The free end of a gauge's flat sensing tube needs closing, and its movement has to be handed to a linkage in front. One piece should do both.

Take the tube's centreline at its end as datum. The tube is 8 mm from back to front and 1 mm thick, with a 0.1 mm wall and rounded edges, and will be welded all round. The linkage's lug is 1.4 mm wide. It lies flat on a face 6.2 mm in front of the datum, its middle 0.3 mm toward the gauge's centre, and extends back over the tube. Its exact place is found at assembly, then it is welded too.

The housing's wall is 1.3 mm outward, and the tip moves up to 0.35 mm toward it. The back plate is 4.4 mm behind. Inside is high-purity gas, proof tested at 0.3 MPa. 3,000 a year.

A strip bent to an L does both jobs. It is laser cut from 0.5 mm 316L sheet, the usual partner for a welded high-purity tube, then bent and electropolished.

The long leg covers the tube's end. It is 1.8 mm wide and laps the tube by 0.1 mm at the back and on the outer side, which gives the beam an edge to melt. The end force is small: 0.3 MPa on 6.1 mm² is 1.8 N. Behind, 0.3 mm remains to the back plate.

The short leg folds back over the tube and puts its face 6.2 mm forward, with 1.7 mm of air beneath. It reaches 2.2 mm back from the tube's end with a round tip, so the 1.4 mm lug can shift a little before it is welded. The inside bend radius equals the sheet's thickness.

CAD program (CadQuery, mm):

```python
"""Tip cap.

The origin lies in the plane of the tube's end, on the face for the lug: 6.2 mm in front of the tube's centreline
and 0.3 mm toward the gauge's centre. X points outward, Y back over the tube, Z to the front.
TUBE_Z and SECTOR_Z are levels of the centreline and of that face, counted from the outside of the housing's back.
"""

import cadquery as cq

TUBE_W = 8
TUBE_Z = 6
SECTOR_Z = 12.2
CAP_T = 0.5
CAP_W = 1.8
CAP_LAP = 0.1
CAP_BEND_R, FLAG_L = 0.5, 1.3
CAP_H = SECTOR_Z - (TUBE_Z - TUBE_W / 2 - CAP_LAP)

angle = (
    cq.Workplane("YZ")
    .moveTo(-CAP_T, -CAP_H)
    .lineTo(0, -CAP_H)
    .lineTo(0, -CAP_T - CAP_BEND_R)
    .tangentArcPoint((CAP_BEND_R, -CAP_T), relative=False)
    .lineTo(FLAG_L, -CAP_T)
    .lineTo(FLAG_L, 0)
    .lineTo(CAP_BEND_R, 0)
    .tangentArcPoint((-CAP_T, -CAP_T - CAP_BEND_R), relative=False)
    .close()
    .extrude(CAP_W / 2, both=True)
)
flag_end = cq.Workplane("XY").center(0, FLAG_L).circle(CAP_W / 2).extrude(-CAP_T)
cap = angle.union(flag_end)

result = cap
```
